- The last holder of the wire on a laser welding head: it joins the feed conduit to the guide tip and sets the wire's angle to the work.
- Datum: the wire's line, z pointing back to the conduit.
- Conduit fitting at the upper end: M6 male thread, 6 mm long, 12 mm hexagon, Ø2 bore.
- Guide tip at the lower end: M6 male thread, 6 mm long. Its Ø1.4 bore opens in a flat end.
- Wire: 0.8 to 1.2 mm, threaded through by hand from above. It must not catch between the two fittings.
- Swivel: a flat face at the side, parallel to the wire. One M5 × 30 screw comes through it and reaches 13 mm into this part. The block turns about this screw to set the angle and is held by it alone.
- The screw must stay clear of the wire.
- 400 a year, close to heat and spatter.

Wire and pivot screw cross at right angles, so one has to give way. I keep the wire straight and put the pivot 8 mm to its side. Between the M5 thread and the Ø3 passage there are then 8 − 2.5 − 1.5 = 4 mm of metal.

The block is 24 × 20 × 36 mm, milled from 6061 rectangular bar. Its flat side, 36 × 24 mm, bears on the swivel, and friction there holds the angle once the screw is tight. The M5 thread runs through the full 20 mm, so the screw's 13 mm never meets a bottom.

Each end has an M6 thread, 8 mm deep for 6 mm of fitting. The passage between them, 15 mm long, is drilled from above in one go, since two holes that meet halfway can leave a step for the wire to catch on. At Ø3 it passes a 1.2 mm wire freely. The conduit fitting's Ø2 bore ends 4 mm above it and keeps the wire's edge within about 1 mm of the axis, so the wire's end finds the passage.

At the lower end the wire would catch on a plain tip. In the passage a 1.2 mm wire can lie (3 − 1.2) / 2 = 0.9 mm off the axis, but the tip's bore takes it only within (1.4 − 1.2) / 2 = 0.1 mm; otherwise it stops on the tip's flat end. So I ask the tip's designer for a 60° countersink, 4 mm across, at the threaded end of its bore, on spare tips too: that reaches 0.5 mm past the passage's edge all round. A straight 0.8 mm wire slants the most, by 0.6 + 1.1 = 1.7 mm over the 20 mm from the conduit fitting to the passage's lower end. In the 4.4 mm from there to the tip it strays 0.4 mm more, and still meets the countersink. The model below holds only the block.

The part in build123d (millimetres):

```python
"""Guide block."""

import math
from functools import cache
from build123d import *

PITCH = {3: 0.5, 4: 0.7, 5: 0.8, 6: 1, 8: 1.25, 10: 1.5}
TAP_DRILL = {3: 2.5, 4: 3.3, 5: 4.2, 6: 5, 8: 6.8, 10: 8.5}
DRILL_POINT = 140
GUIDE_BLOCK = (24, 20, 36)
GUIDE_OFFSET = -8
WIRE_WAY = 3
ALONG_Y = Rot(-90, 0, 0)
FLIP = Rot(180, 0, 0)


def half_section(*points):
    """A turned piece's half section from (r, z) corners; a third number chamfers that corner."""
    line = []
    for k, (r, z, *size) in enumerate(points):
        here = Vector(r, z)
        neighbours = (points[k - 1], points[(k + 1) % len(points)])
        line += [here + (Vector(*n[:2]) - here).normalized() * size[0] for n in neighbours] if size else [here]
    with BuildSketch(Plane.XZ) as sketch:
        with BuildLine():
            Polyline(*line, close=True)
        make_face()
    return sketch.sketch


def point_depth(d, point=DRILL_POINT):
    return d / 2 / math.tan(math.radians(point / 2))


def pilot_depth(d, depth):
    return depth + 2 * PITCH[d]


@cache
def drilled(d, depth, above=0, point=DRILL_POINT):
    """A hole from z = 0 down, with the drill's point."""
    return revolve_alone((0, above), (d / 2, above), (d / 2, -depth), (0, -depth - point_depth(d, point)))


@cache
def tapped(d, depth):
    """A blind tapped hole with its deeper pilot."""
    core, floor = TAP_DRILL[d], pilot_depth(d, depth)
    return revolve_alone((0, 0), (d / 2, 0), (d / 2, -depth), (core / 2, -depth), (core / 2, -floor), (0, -floor - point_depth(core)))


def revolve_alone(*points):
    with BuildPart() as cutter:
        revolve(half_section(*points), Axis.Z)
    return cutter.part


def cut(cutter, places=(Location(),)):
    """Takes a cutter out of the piece being built, at each place."""
    with Locations(*places):
        add(cutter, mode=Mode.SUBTRACT)


GUIDE_PIVOT = Pos(GUIDE_OFFSET, GUIDE_BLOCK[1] / 2, 0) * ALONG_Y

high, wide, long = GUIDE_BLOCK
with BuildPart() as block:
    with Locations((GUIDE_OFFSET / 2, 0, 0)):
        Box(high, wide, long)
    Hole(WIRE_WAY / 2)
    cut(tapped(6, 8), [Pos(0, 0, long / 2), FLIP * Pos(0, 0, long / 2)])
    cut(drilled(5, wide), [GUIDE_PIVOT])

result = block.part
```
